Under each rear motor pod of a spraying drone hangs a nozzle. The stem holds it and guides its hose. Datum: the seat on the pod's inner plate, with depths below it.

- Seat: three M3 screws from below, on a 23 mm circle at 60°, 180° and 300°.
- The pod's floor, 2 mm thick, has a 31 mm hole round the stem's head.
- The nozzle body begins at 74 mm. Its lug is hollowed to a 16 mm diameter and held by two M3 screws at 0°, at depths of 54 and 67 mm.
- An 8 mm hose comes from the arm, bends down and runs through to the nozzle without a joint.
- Knocks in handling: 100 N sideways at the lower end.
- Pesticide and fertiliser; 1,000 a year.

The stem is round throughout, so it is turned and drilled from 6061-T6 bar, 73 mm long. That stops it 1 mm short of the nozzle body, which then seats on its lug alone. It is black anodised against pesticide and fertiliser, which would pit the bare metal.

The lug fixes the outside at 16 mm. A 9.5 mm bore lets the hose slide through and leaves a 3.25 mm wall, more than six turns for the two M3 threads. A 1 mm chamfer at the top eases the hose where it bends in.

The 30 mm flange passes the floor's hole with 0.5 mm all round, so it seats on the plate and not on the shell. It is 4 mm thick. A knock of 100 N, 69 mm below it, gives 6.9 N m and 20 MPa in the tube.

CAD program (build123d, mm):

```python
"""Nozzle stem. z points up from the arm's axis, and the seat lies at z = -26."""

import math
from build123d import *

LOW = (Align.CENTER, Align.CENTER, Align.MIN)
CLEAR = {3: 3.4, 4: 4.5, 5: 5.5}  # clearance holes, ISO 273 medium
POD_BOTTOM = -28
POD_WALL = 2
POD_FLOOR = POD_BOTTOM + POD_WALL
STEM_D = 16
STEM_BORE = 9.5
STEM_END = -99
STEM_FLANGE_D, STEM_FLANGE, STEM_PCD = 30, 4, 23
LUG_SCREWS = (-80, -93)


def on_circle(d, count=4, start=45):
    return [(d / 2 * math.cos(a), d / 2 * math.sin(a)) for k in range(count) for a in [math.radians(start + 360 * k / count)]]


STEM_SCREWS = on_circle(STEM_PCD, 3, 60)


def outline(points, radius=0, plane=Plane.XY):
    with BuildSketch(plane) as s:
        clockwise = sum((b[0] - a[0]) * (b[1] + a[1]) for a, b in zip(points, [*points[1:], points[0]])) > 0
        Polygon(*(points[::-1] if clockwise else points), align=None)
        if radius:
            fillet(s.vertices(), radius)
    return s.sketch


def turned(profile):
    """A piece revolved about z from (diameter, z) corners."""
    with BuildPart() as p:
        revolve(outline([(d / 2, z) for d, z in profile], plane=Plane.XZ), Axis.Z)
    return p.part


def stem_profile():
    """The outside, from the lower end up to the flange's face, which seats on the nozzle plate."""
    neck = POD_FLOOR - STEM_FLANGE
    return [(STEM_D - 1, STEM_END), (STEM_D, STEM_END + 0.5), (STEM_D, neck - 0.5), (STEM_D + 1, neck), (STEM_FLANGE_D - 1, neck), (STEM_FLANGE_D, neck + 0.5), (STEM_FLANGE_D, POD_FLOOR)]


with BuildPart() as p:
    add(turned([(STEM_BORE, STEM_END), *stem_profile(), (STEM_BORE + 2, POD_FLOOR), (STEM_BORE, POD_FLOOR - 1)]))
    with Locations(*[(x, y, POD_FLOOR) for x, y in STEM_SCREWS]):
        Hole(CLEAR[3] / 2, STEM_FLANGE)
    with Locations(*[Pos(0, 0, z) * Rot(0, 90, 0) for z in LUG_SCREWS]):
        Cylinder(1.5, STEM_D, align=LOW, mode=Mode.SUBTRACT)

result = p.part
```
